Six buttons low on the back of a robot's base each free one axis to fall, so a fingertip must reach them but a boot or a dropped casting must not; one guard goes on each of 300 robots a year. Taken from the middle of the group, the buttons sit at x = -28, 0 and 28 and y = ±14 mm, under rubber caps 22.3 mm across and 1.5 mm high on a flat steel panel, which leans 40° from level with its face up and y running uphill, and has M4 threads at x = ±42 mm and about 140 × 150 mm of free room. A person may step on it, and release spray wets it.

A hinged flap could be left open, so the guard is a plain thick plate that sinks the buttons. At 16 mm thick it leaves the rubber caps 14.5 mm below its face. A fingertip reaches them, as a finger's end joint is some 25 mm long, and a boot sole does not. A casting's corner goes in, but stops short: a solid block's sharp square one sinks 11.5 / √2 = 8.1 mm into a 23 mm hole, and a thin flange's up to 11.5 mm, half the hole's width, which leaves 3 mm over the cap. Under an 8 mm plate the caps would lie 6.5 mm down, where either could free an axis, and under a 12 mm one 10.5 mm down, where the flange's still could. A lug slimmer than the hole would still get in, as a finger does.

Each hole is 23 mm, just wide enough for the rubber cap. At 28 mm spacing that leaves 5 mm webs, which in 16 mm steel carry a person's weight straight down onto the panel.

The plate measures 100 × 66 mm with 6 mm corners. Two countersunk M4 × 20 screws sit flush in the threads at ±42 mm, so nothing stands out to catch a falling piece. The plate covers the panel round the buttons, so without marks of its own nothing by a hole would tell which axis it will drop. The numbers 1 to 6 are therefore engraved, 5 mm high and 0.5 mm deep, in the 7.5 mm strips between the holes and the long edges: 1 to 3 above the upper row from left to right, and 4 to 6 below the lower one. The designer of the brake board, which carries the buttons, is asked to wire them in that order. The screws would also take the plate turned half round, with every number at the wrong button, so the fitter must see that the numbers read upright.

It is laser-cut from mild steel, drilled, countersunk, milled and engraved, then zinc-plated against the spray. Since the panel faces up, each hole alone would be a cup that holds spray over its cap. Three drain grooves, 4 mm wide and 3 mm deep, run along the underside at x = -28, 0 and 28, from the upper holes through the lower ones to the downhill edge. They are twice as deep as the caps are high, so the caps don't dam them.

The model, in build123d:

```python
"""Button guard."""

import math
from collections import namedtuple
from build123d import *

Facing = namedtuple("Facing", "plane outline top floor band close", defaults=[0, False])  # band: only so wide along the rim; close: walls stand by it
Seat = namedtuple("Seat", "plane at d top floor rough lead", defaults=[0, 0.8])  # rough: the hole that is there before; lead: its chamfer
Hole = namedtuple("Hole", "plane at kind d top floor")  # kind: drill, flat, ream, tap, fine (pitch 1.5) or sink (countersunk for that screw)
PITCH = {3: 0.5, 4: 0.7, 5: 0.8, 6: 1, 8: 1.25, 10: 1.5, 12: 1.75, 16: 2, 20: 2.5}
FINE = 1.5
CLEAR = {3: 3.4, 4: 4.5, 5: 5.5, 6: 6.6, 8: 9, 10: 11, 12: 13.5, 16: 17.5, 20: 24}


def polar(r, angle, about=(0, 0)):
    return about[0] + r * math.cos(math.radians(angle)), about[1] + r * math.sin(math.radians(angle))


def disc(d, at=(0, 0)):
    return [(*at, d / 2)]


def rounded(*corners):
    """The circles that round a polygon's corners (x, y, radius), anticlockwise; a hollow corner gives a negative radius."""
    if sum(a[0] * b[1] - b[0] * a[1] for a, b in zip(corners, corners[1:] + corners[:1])) < 0:
        corners = corners[::-1]
    circles = []
    for before, (x, y, r), after in zip(corners[-1:] + corners[:-1], corners, corners[1:] + corners[:1]):
        a, b = math.atan2(y - before[1], x - before[0]), math.atan2(after[1] - y, after[0] - x)
        bend = (b - a + math.pi) % math.tau - math.pi
        r = math.copysign(r, bend)
        circles.append((*polar(r / math.cos(bend / 2), math.degrees(a + bend / 2) + 90, (x, y)), r))
    return circles


def oblong(x0, x1, y0, y1, r):
    return rounded((x0, y0, r), (x1, y0, r), (x1, y1, r), (x0, y1, r))


def belt(circles, grow=0, least=3):
    """The arcs (centre, radius, first angle, sweep) of an outline laid anticlockwise round circles (x, y, r), and moved outward by grow."""
    if len(circles) == 1:
        return [(circles[0][:2], circles[0][2] + grow, 0, 360)]
    normals = [math.degrees(math.atan2(b[1] - a[1], b[0] - a[0]) - math.acos((a[2] - b[2]) / math.dist(a[:2], b[:2]))) for a, b in zip(circles, circles[1:] + circles[:1])]
    arcs = []
    for (x, y, r), first, last in zip(circles, normals[-1:] + normals[:-1], normals):
        sweep = (last - first) % 360 - 360 * (r < 0)
        radius = max(r + grow, min(r, least)) if r >= 0 else min(r + grow, max(r, -least))
        arcs.append((polar((r + grow - radius) / math.cos(math.radians(sweep / 2)), first + sweep / 2, (x, y)), radius, first, sweep))
    return arcs


def outline(circles, grow=0):
    """The sketch of such an outline."""
    arcs = belt(circles, grow)
    if len(arcs) == 1:
        return Face(Wire.make_circle(arcs[0][1], Plane((*arcs[0][0], 0))))
    edges = []
    for (centre, r, first, sweep), (onward, radius, angle, _) in zip(arcs, arcs[1:] + arcs[:1]):
        if r:
            edges.append(Edge.make_three_point_arc(*(polar(r, first + sweep * f, centre) for f in (0, 0.5, 1))))
        edges.append(Edge.make_line(polar(r, first + sweep, centre), polar(radius, angle, onward)))
    return Face(Wire(edges))


def holes(plane, points, kind, d, top, floor):
    return [Hole(plane, at, kind, d, top, floor) for at in points]


O = (0, 0)
PLAN = Plane.XY
SIDE = Plane.XZ
BUTTONS = [(x, y) for y in (14, -14) for x in (-28, 0, 28)]
CUT = Mode.SUBTRACT


def rod(d, z0, z1, plane=PLAN, at=O):
    return Solid.make_cylinder(d / 2, abs(z1 - z0), Plane((*at, min(z0, z1)))).moved(plane.location)


def slab(circles, z0, z1, plane=PLAN, draft=0, edge=0, grow=0):
    """An outline extruded from level z0 to z1, leaning inward by draft, with the edge at z1 rounded."""
    solid = Solid.extrude(Pos(0, 0, z0) * outline(circles, grow), (0, 0, z1 - z0))
    if draft:
        solid = solid.draft([f for f in solid.faces() if abs(f.normal_at().Z) < 0.5], Plane((0, 0, z0), z_dir=(0, 0, z1 - z0)), draft)
    if edge:
        solid = solid.fillet(edge, solid.faces().sort_by(Axis.Z)[-1 if z1 > z0 else 0].edges())
    return solid.moved(plane.location)


def spun(*corners, plane=PLAN, at=O):
    """A section of corners (radius, level, fillet) revolved about the plane's normal."""
    return Solid.revolve(SIDE * outline(rounded(*[(*c, 0)[:3] for c in corners])), 360, Axis.Z).moved(plane.location * Pos(*at))


def tap_drill(hole):
    """Diameter and floor of the hole that is drilled for a thread or a reamer."""
    way = math.copysign(1, hole.floor - hole.top)
    if hole.kind == "ream":
        return hole.d - (0.3 if hole.d <= 13 else 0.5), hole.floor + 0.1 * way
    pitch = FINE if hole.kind == "fine" else PITCH[hole.d]
    return round(hole.d - pitch + 0.01, 1), hole.floor + way * 2 * pitch


def removed(feature):
    """What a machined feature takes away."""
    f, way = feature, math.copysign(1, feature.floor - feature.top)
    if isinstance(f, Facing):
        return slab(f.outline, f.top - way, f.floor, f.plane, grow=0 if f.close else 2)
    if isinstance(f, Seat):
        r = f.d / 2
        mouth = [(r + f.lead, f.top - way), (r + f.lead, f.top), (r, f.top + way * f.lead)] if f.lead else [(r, f.top - way * 0.5)]
        return spun((0, mouth[0][1]), *mouth, (r, f.floor), (0, f.floor), plane=f.plane, at=f.at)
    if f.kind == "flat":
        return rod(f.d, f.top, f.floor, f.plane, f.at)
    if f.kind == "sink":
        wall, d, floor = [(1.13 * f.d, f.top), (CLEAR[f.d] / 2, f.top + way * (1.13 * f.d - CLEAR[f.d] / 2))], CLEAR[f.d], f.floor
    elif f.kind == "drill":
        wall, d, floor = [(f.d / 2, f.top)], f.d, f.floor
    else:
        d, floor = tap_drill(f)
        wall = [(f.d / 2, f.top), (f.d / 2, f.floor), (d / 2, f.floor)]
    return spun((0, f.top), *wall, (d / 2, floor), (0, floor + way * 0.3 * d), plane=f.plane, at=f.at)


def machine(*tables):
    """Cuts the features of the tables from the piece that is being built."""
    for table in tables:
        add([removed(feature) for feature in table], mode=CUT)


def cast_piece(casting, *tables):
    """A blank, here the laser-cut plate, with its machined faces, seats and holes."""
    with BuildPart() as part:
        add(casting)
        machine(*tables)
    return part.part


def plate(circles, thick, *cutouts):
    """A flat piece of sheet, less the outlines of its cut-outs."""
    with BuildPart() as part:
        extrude(outline(circles), thick, dir=(0, 0, 1))
        for cutout in cutouts:
            extrude(outline(cutout), thick, dir=(0, 0, 1), mode=CUT)
    return part.part


# So thick that a casting's square corner, which sinks half a finger hole's width at most, stops 3 mm short of the cap
GUARD, GUARD_THICK, GUARD_SCREWS, FINGER_HOLE = oblong(-50, 50, -33, 33, 6), 16, [(-42, 0), (42, 0)], 23
GUARD_CUTOUTS, GUARD_HOLES = [disc(FINGER_HOLE, at) for at in BUTTONS], holes(PLAN, GUARD_SCREWS, "sink", 4, GUARD_THICK, -1)

# Grooves in the underside drain the finger holes to the downhill edge, which lies toward -y
GUARD_DRAINS = [Facing(PLAN, oblong(x - 2, x + 2, -36, 14, 0), 0, 3, 0, True) for x in (-28, 0, 28)]

# The numbers 1 to 6, in the order of BUTTONS: each is a list of strokes (x0, x1, y0, y1), in steps from its middle
TOP, MID, LOW = ((-1, 1, y, y) for y in (1, 0, -1))
NUMBERS = [[(0, 0, -1, 1)], [TOP, (1, 1, 0, 1), MID, (-1, -1, -1, 0), LOW], [TOP, MID, LOW, (1, 1, -1, 1)],
           [(-1, -1, 0, 1), MID, (1, 1, -1, 1)], [TOP, (-1, -1, 0, 1), MID, (1, 1, -1, 0), LOW], [TOP, MID, LOW, (-1, -1, -1, 1), (1, 1, -1, 0)]]
STROKE, STEP_X, STEP_Y, NUMBER_Y, ENGRAVED = 0.8, 1.1, 2.1, 29.25, 0.5  # width of a stroke, the steps, how far the numbers' middles lie off the plate's, and their depth


def number_cuts(at, strokes):
    """The engraved strokes of the number that belongs to the button there."""
    x, y, r = at[0], math.copysign(NUMBER_Y, at[1]), STROKE / 2
    return [Facing(PLAN, oblong(x + STEP_X * x0 - r, x + STEP_X * x1 + r, y + STEP_Y * y0 - r, y + STEP_Y * y1 + r, 0), GUARD_THICK, GUARD_THICK - ENGRAVED, 0, True)
            for x0, x1, y0, y1 in strokes]


GUARD_NUMBERS = [cut for at, strokes in zip(BUTTONS, NUMBERS) for cut in number_cuts(at, strokes)]

result = cast_piece(plate(GUARD, GUARD_THICK, *GUARD_CUTOUTS), GUARD_HOLES, GUARD_DRAINS, GUARD_NUMBERS)
```
